- Job: close the rear end of an air cylinder, 6,000 a year.
- Datum: inner face of the DIN 472 27 retaining ring that holds the cap.
- Cylinder: 27 mm bore for the first 1.6 mm inward, then a 30° cone to 26 mm. From 12.6 mm inward a second such cone narrows it to the piston's 25 mm bore.
- O-ring: 23 x 1.5 mm, sealing in the 26 mm bore.
- Air enters through a 4 mm side drilling centred 9.1 mm inward, and must reach the piston freely.
- The piston's end comes within 16.1 mm of the datum; a further 1.2 mm of overrun is possible in a knock.
- Pressure 0.7 MPa, proof 1.05 MPa, which gives 557 N toward the ring.
- Temperature -10 to 60 °C.

Air always pushes the cap outward, so the ring carries the load and the cone only stops the cap from sliding in. I leave 0.2 mm of axial play there so that the ring can enter its groove.

At this number a moulded cup in acetal saves turning each cap from bar. Hollowing it from outside keeps the walls between 2 and 4 mm. The 3 mm floor sees roughly 12 MPa at proof pressure, well within acetal.

The O-ring groove has a 23.6 mm root, which squeezes the cord by 0.3 mm, or 20%. It is turned after moulding, so no flash crosses the seal.

Beyond 6.5 mm the nose drops to 23 mm with 1° of draft. Air from the drilling passes round it through a 1.5 mm gap. The cap is 14 mm long, so it clears the piston even in a knock. A flat 0.45 mm deep on the flange keeps the gate stub clear of the bore's wall.

The model, in CadQuery:

```python
"""Head cap. A cup, open to the outside; the air passes round its nose."""

import math
import cadquery as cq

EDGE = 0.3  # broken edges
BORE = 25
STEP, SEAT_ANGLE = 0.5, 30  # each end of a bore widens in two steps, which are cones that lead the seals in
SEAT_L = STEP / math.tan(math.radians(SEAT_ANGLE))
CHAMBER = BORE + 2 * STEP
MOUTH = CHAMBER + 2 * STEP
MOUTH_REAR = 5
RING_GROOVE_W = 1.3
RING_LAND = 2.1
CLOSURE_AT = RING_LAND + RING_GROOVE_W
CLOSURE_PLAY = 0.2  # lets the ring into its groove; the air holds each closure against its ring
ORING_GROOVE_D = 23.6
ORING_GROOVE_W = 2.1
CAP_L, CAP_LAND, CAP_GROOVE_AT, CAP_PLAY = 14, 6.5, 3, 0.2
CAP_NOSE, CAP_MOUTH, CAP_HOLLOW, CAP_FLOOR, DRAFT = 23, 21, 18, 3, 1
GATE_FLAT = 0.45  # on the cap's flange: the gate's stub stands on it, clear of the bore's mouth


def groove(r, root, at, width):
    """Points of a seal groove in a profile that runs toward +z."""
    return [(r, at), (root, at), (root, at + width), (r, at + width)]


def closure_flange(mouth_depth, start, play):
    """Flange of the head cap, which begins at start in the mouth, with the cone that stops it going in."""
    cone = mouth_depth - CLOSURE_PLAY - start + play / 2 / math.tan(math.radians(SEAT_ANGLE))
    return [((MOUTH - play) / 2, 0), ((MOUTH - play) / 2, cone), ((CHAMBER - play) / 2, cone + SEAT_L)]


r, lean = (CHAMBER - CAP_PLAY) / 2, math.tan(math.radians(DRAFT))
nose, floor = CAP_NOSE / 2 - lean * (CAP_L - CAP_LAND), CAP_L - CAP_FLOOR
hollow = CAP_HOLLOW / 2 - lean * (floor - CAP_LAND)
cap = (
    cq.Workplane("XZ")
    .polyline([(CAP_MOUTH / 2, 0), *closure_flange(MOUTH_REAR, CLOSURE_AT, CAP_PLAY),
               *groove(r, ORING_GROOVE_D / 2, CAP_GROOVE_AT, ORING_GROOVE_W), (r, CAP_LAND - EDGE), (r - EDGE, CAP_LAND),
               (CAP_NOSE / 2, CAP_LAND), (nose, CAP_L), (0, CAP_L), (0, floor), (hollow, floor), (CAP_HOLLOW / 2, CAP_LAND)])
    .close()
    .revolve(360, (0, 0, 0), (0, 1, 0))
)
cap = cap.edges("%CIRCLE").edges(">>Z[-2]").fillet(1)
cap = cap.edges("%CIRCLE").edges(">Z").fillet(2.5)

gate = (
    cq.Workplane("XY")
    .box(2 * GATE_FLAT, MOUTH, CAP_GROOVE_AT, centered=(True, True, False))
    .translate(((MOUTH - CAP_PLAY) / 2, 0, 0))
)

result = cap.cut(gate)
```
